- Beam between two floor pedestals 600 mm apart. It keeps their heads in line and backs the rims of the panels on both sides.
- It lies on flat steel heads (the height datum), each with an M6 tapped hole 25 mm from the pedestal's axis, towards the other pedestal.
- Countersunk M6 x 40 screws, heads 11 mm across; nothing may stand above the beam.
- Panel bodies hang on both sides, 11 mm from the beam's centreline at the top. The beam keeps them from sliding.
- Panel rims pass over it, 32.2 mm above the datum, with a 0.06 mm coat. They must not touch until the panel is loaded.
- Another beam leaves each head at right angles.
- With panels out, someone may step on the middle: 1.8 kN.
- It must conduct to both heads, and is handled bare-handed.
- 400,000 a year.

A footstep at mid-span sets the section. Over 550 mm between screws, 1.8 kN gives 247,500 N mm. A 21 x 32 mm tube with a 1.5 mm wall has about 1,220 mm³, so it sees 203 MPa against 235 for S235.

The width leaves 0.5 mm to each panel body. The height leaves 0.2 mm under the rims, or 0.08 mm after both powder coats.

Strip is dimpled while flat, closed in a die and seam welded. Each 90 degree dimple is 12.4 mm wide, so the screw head sits 0.2 mm below the top. The 6.6 mm holes pass through both walls.

At 570 mm long, the beam ends 15 mm from each axis, clear of the beam at right angles. Dimples and ends are masked from the coat, so bare steel meets screw and head. Cut edges are broken by 0.3 mm for the hand.

CAD program (CadQuery, mm):

```python
"""Stringer."""

import cadquery as cq

GRID = 600
SCREW_AT = 25  # from the pedestal's axis to the M6 tapped hole in its head
STRINGER_W, STRINGER_H, STRINGER_L = 21, 32, 570
STRINGER_T, STRINGER_R = 1.5, 1.2
STRINGER_CHAMFER = 0.3  # breaks both cut ends for the hand, outside and inside
DIMPLE_D = 12.4  # a pressed cone of 90 degrees seats the whole of the screw's head
SCREW_CLEAR = 6.6
SCREW_SPAN = GRID - 2 * SCREW_AT
DIMPLE_H = (DIMPLE_D - SCREW_CLEAR) / 2


def dimple(x, top):
    return cq.Workplane(
        obj=cq.Solid.makeCone(SCREW_CLEAR / 2, DIMPLE_D / 2, DIMPLE_H, pnt=cq.Vector(x, 0, top - DIMPLE_H))
    )


bore = (
    cq.Workplane("XY", origin=(0, 0, STRINGER_H / 2))
    .box(STRINGER_L, STRINGER_W - 2 * STRINGER_T, STRINGER_H - 2 * STRINGER_T)
    .edges("|X")
    .fillet(STRINGER_R)
)

stringer = (
    cq.Workplane("XY", origin=(0, 0, STRINGER_H / 2))
    .box(STRINGER_L, STRINGER_W, STRINGER_H)
    .edges("|X")
    .fillet(STRINGER_R + STRINGER_T)
    .cut(bore)
    .faces("<X or >X")
    .edges()
    .chamfer(STRINGER_CHAMFER)
)

screws = [(-SCREW_SPAN / 2, 0), (SCREW_SPAN / 2, 0)]
for x, _ in screws:
    stringer = stringer.union(dimple(x, STRINGER_H - STRINGER_T)).cut(dimple(x, STRINGER_H))

holes = cq.Workplane("XY").pushPoints(screws).circle(SCREW_CLEAR / 2).extrude(STRINGER_H, both=True)

result = stringer.cut(holes)
```
